A drone lands on two straight skid tubes, 12 mm outside. I need something soft on them, two per skid, to cushion the landing and stop the skids sliding on smooth floors.

Measured from the leg in the middle of the skid, the leg's joint takes up the first 14 mm on each side, and the tube ends at 188 mm. That joint is 16.4 mm in diameter, concentric with the tube, and must not touch hard ground.

In the worst landing one skid takes 53 N, shared by its two cushions. They go on over the open tube end by hand and must stay where they are put, on grass and tarmac, without glue. We use 1,200 a year, and pay for tooling from a thousand a year.

The cushion is a moulded foam tube pushed over the skid. The foam's own stretch has to hold it without glue. Its bore is 11 mm, 1 mm under the tube. A moulded foam bore can vary by about 0.4 mm either way, so at 11.6 mm the loosest sleeves would not grip at all; at 11 mm even those are 0.6 mm under the tube. Whether the chosen grade then stays put when it is dragged over tarmac under 27 N is still to be tested.

Outside it is 21 mm in diameter. That gives 4.5 mm of foam under the skid and holds the 16.4 mm joint 10.5 - 8.2 = 2.3 mm off flat ground. Foam that crushes by more than this under 27 N would let the joint touch, so the grade has to be tested at that load.

At 98 mm long, it leaves freedom to place it along the 174 mm of free tube, and two of them set well apart keep the skid from rocking. Five grooves, 1.3 mm deep, divide it into six beads with rounded edges. At a groove 3.2 mm of foam remains on the tube.

The model, in CadQuery:

```python
"""Foam sleeve. The skid's axis is Z; z = 0 is one end of the sleeve, not the leg."""

import cadquery as cq

LEG_D = 12
FOAM_D = 21
FOAM_L = 98
FOAM_BEADS = 6
FOAM_GROOVE_W = 3.5
FOAM_GROOVE = 1.3
FOAM_BORE = LEG_D - 1  # a moulded bore varies by 0.4 either way, and the loosest must still grip


def foam_body():
    pitch, r = FOAM_L / FOAM_BEADS, FOAM_D / 2
    groove_r = (FOAM_GROOVE_W ** 2 / 4 + FOAM_GROOVE ** 2) / (2 * FOAM_GROOVE)
    half = (
        cq.Sketch()
        .push([(r / 2, FOAM_L / 2)])
        .rect(r, FOAM_L)
        .reset()
        .push([(r - FOAM_GROOVE + groove_r, pitch * k) for k in range(1, FOAM_BEADS)])
        .circle(groove_r, mode="s")
        .reset()
        .vertices(">X")
        .fillet(2.5)
        .reset()
    )
    return cq.Workplane("XZ").placeSketch(half).revolve(360, (0, 0, 0), (0, 1, 0))


body = foam_body()
sleeve = body.cut(cq.Workplane("XY").circle(FOAM_BORE / 2).extrude(FOAM_L))

result = sleeve
```
